Inside a lamp's tubular shade, this part carries two bulb holders, the wiring and the switch cover. Datum is the middle of the shade's axis: x along it, y towards the supporting stem, z away from the light opening.

- It lies on a flat seat at y = 18 mm and is clamped there by an M10x1 nut, 16 mm across flats, on the 10 mm stem. The stem's tip is at y = 10.5 mm.
- The holders face outward at x = ±40 mm, on the axis, each on an M10x1 nipple. Holder and bulb weigh 34 g.
- The switch cover lies at z = −13 mm, with M3 screws at x = ±31, y = 11 mm. The switch between them is 25 mm long.
- A terminal block 16 mm square, a cord clip and an earth screw need M3 threads too.

The shade's inside radius is 23.5 mm. This part slides in from its end, past the stem. It must pass earth to every metal part it touches. 3,000 a year.

One folded strip does it all: 1.2 mm mild steel, laser-cut and bent on the brake, then plated so that every face conducts the earth.

The strip is 20 mm wide and lies on the seat. Its ends turn into ears with 10.5 mm holes for the nipples. To pass the stem's tip, the bracket moves 8 mm off centre. The ears are therefore round, 13 mm in radius, and reach 21 mm from the shade's axis. Square corners would reach 24.7 mm and jam in the 23.5 mm shade.

Two shelves above carry block, clip and earth screw. They stand 24 mm apart, clear of the nut. Two feet below take the cover's screws, with 51 mm between them for the switch.

Sheet this thin holds little thread, so five 4.2 mm holes take clinch nuts. All bends have a 1 mm inside radius.

CAD program (CadQuery, mm):

```python
"""Bracket. A strip on the stem with an ear for each holder, two shelves above for the wiring and two feet below for the cover."""

import cadquery as cq

THREAD_HOLE = 10.5
SADDLE_Y = 18
BRACKET_L, BRACKET_W, BRACKET_H, BRACKET_T, BRACKET_BEND = 80, 20, 26, 1.2, 1
EAR_R, EAR_BACK = BRACKET_H / 2, 14.5                           # round, so that the bracket can pass the stem's tip
SHELF, FOOT = (12, 27, -10), (25.5, 36.5, 5.5)                  # from x, to x, front edge
BLOCK_AT, CLIP_AT, EARTH_AT = (20, -1), (-21, -4.5), (-17, 10.5)   # under the shelves
CLINCH_HOLE = 4.2
COVER_SCREWS = [(-31, 11), (31, 11)]
EAR = BRACKET_L / 2

y, z, bend = SADDLE_Y - BRACKET_T, BRACKET_H / 2, BRACKET_BEND + BRACKET_T   # inner face, outer face, outer radius

# strip
bracket = (
    cq.Workplane("XY").workplane(offset=-BRACKET_W / 2)
    .moveTo(-EAR, EAR_BACK)
    .lineTo(-EAR, SADDLE_Y - bend)
    .tangentArcPoint((-EAR + bend, SADDLE_Y), relative=False)
    .lineTo(EAR - bend, SADDLE_Y)
    .tangentArcPoint((EAR, SADDLE_Y - bend), relative=False)
    .lineTo(EAR, EAR_BACK)
    .lineTo(EAR - BRACKET_T, EAR_BACK)
    .lineTo(EAR - BRACKET_T, SADDLE_Y - bend)
    .tangentArcPoint((EAR - bend, y), relative=False)
    .lineTo(-EAR + bend, y)
    .tangentArcPoint((-EAR + BRACKET_T, SADDLE_Y - bend), relative=False)
    .lineTo(-EAR + BRACKET_T, EAR_BACK)
    .close()
    .extrude(BRACKET_W)
)

# ears
for start in (-EAR, EAR - BRACKET_T):
    ear = (
        cq.Workplane("YZ").workplane(offset=start)
        .moveTo(EAR_BACK, -EAR_R)
        .lineTo(0, -EAR_R)
        .threePointArc((-EAR_R, 0), (0, EAR_R))
        .lineTo(EAR_BACK, EAR_R)
        .close()
        .extrude(BRACKET_T)
    )
    bracket = bracket.union(ear)

# shelves and feet
for side, (start, end, front) in ((1, SHELF), (-1, FOOT)):
    for offset in (start, -end):
        angle = (
            cq.Workplane("YZ").workplane(offset=offset)
            .moveTo(SADDLE_Y, 0)
            .lineTo(SADDLE_Y, side * (z - bend))
            .tangentArcPoint((SADDLE_Y - bend, side * z), relative=False)
            .lineTo(front, side * z)
            .lineTo(front, side * (z - BRACKET_T))
            .lineTo(SADDLE_Y - bend, side * (z - BRACKET_T))
            .tangentArcPoint((y, side * (z - bend)), relative=False)
            .lineTo(y, 0)
            .close()
            .extrude(end - start)
        )
        bracket = bracket.union(angle)

# holes
bracket = bracket.cut(cq.Workplane("YZ").workplane(offset=-EAR).circle(THREAD_HOLE / 2).extrude(BRACKET_L))
bracket = bracket.cut(cq.Workplane("XZ").circle(THREAD_HOLE / 2).extrude(-BRACKET_L))
for height, places in ((z, [BLOCK_AT, CLIP_AT, EARTH_AT]), (-z, COVER_SCREWS)):
    bracket = bracket.cut(
        cq.Workplane("XY").workplane(offset=height - 2 * BRACKET_T)
        .pushPoints(places)
        .circle(CLINCH_HOLE / 2)
        .extrude(4 * BRACKET_T)
    )

result = bracket
```
